Dust must not enter a gripper through the windows in its top plate, while the stem of each jaw moves 6 mm to and fro in them. The window is 28.4 × 10.8 mm, and the stem, 21.6 × 10 mm with 2 mm corners, travels 3 mm to each side of the window's centre; this part rides with the stem on the plate, under a pad 2.35 mm above it, and a 1 mm thick rubber ring round the stem fills what height is left and presses it down. Three work 120° apart and must not touch when the stems' centres are 24 mm from the gripper's axis, which makes 1,800 a year.

Length follows from the travel. With the stem 3 mm off centre, a 37.5 mm cover still overlaps the window's end by 18.75 − 3 − 14.2 = 1.55 mm. Across, 17.5 mm gives 3.35 mm on each side. Corners of 3 mm radius help to keep the three covers about 2.5 mm apart when the jaws are closed.

The opening is 0.2 mm larger than the stem all round. The cover can then float and lie flat on the plate, even if the stem tilts a little. The float can take 0.2 mm of the overlap.

It is laser-cut from 1.5 mm DC01, tumbled to take off the burr, and coated with PTFE lacquer for dry sliding. The thickness leaves 0.85 mm for the ring, which squeezes it by 15%, and slightly more with the lacquer.

The model, in OpenSCAD:

```openscad
// Sliding cover.

$fn = 96;

JAW_CORE = 10;
SLIDER_L = 37.5;
SLIDER_W = 17.5;
SLIDER_T = 1.5;
SLIDER_CORNER = 3;
STEM_GAP = 0.2;
STEM_L = 21.6;
STEM_W = JAW_CORE;
STEM_CORNER = 2;
eps = 0.01;

module rounded_rectangle(l, w, r) {
    offset(r = r)
        square([l - 2 * r, w - 2 * r], center = true);
}

// The stem of an intermediate jaw, or an opening that it moves in.
module stem_outline(gap = 0, travel = 0) {
    rounded_rectangle(STEM_L + travel + 2 * gap, STEM_W + 2 * gap, STEM_CORNER + gap);
}

difference() {
    linear_extrude(height = SLIDER_T)
        rounded_rectangle(SLIDER_L, SLIDER_W, SLIDER_CORNER);
    translate([0, 0, -eps])
        linear_extrude(height = SLIDER_T + 2 * eps)
            stem_outline(STEM_GAP);
}
```
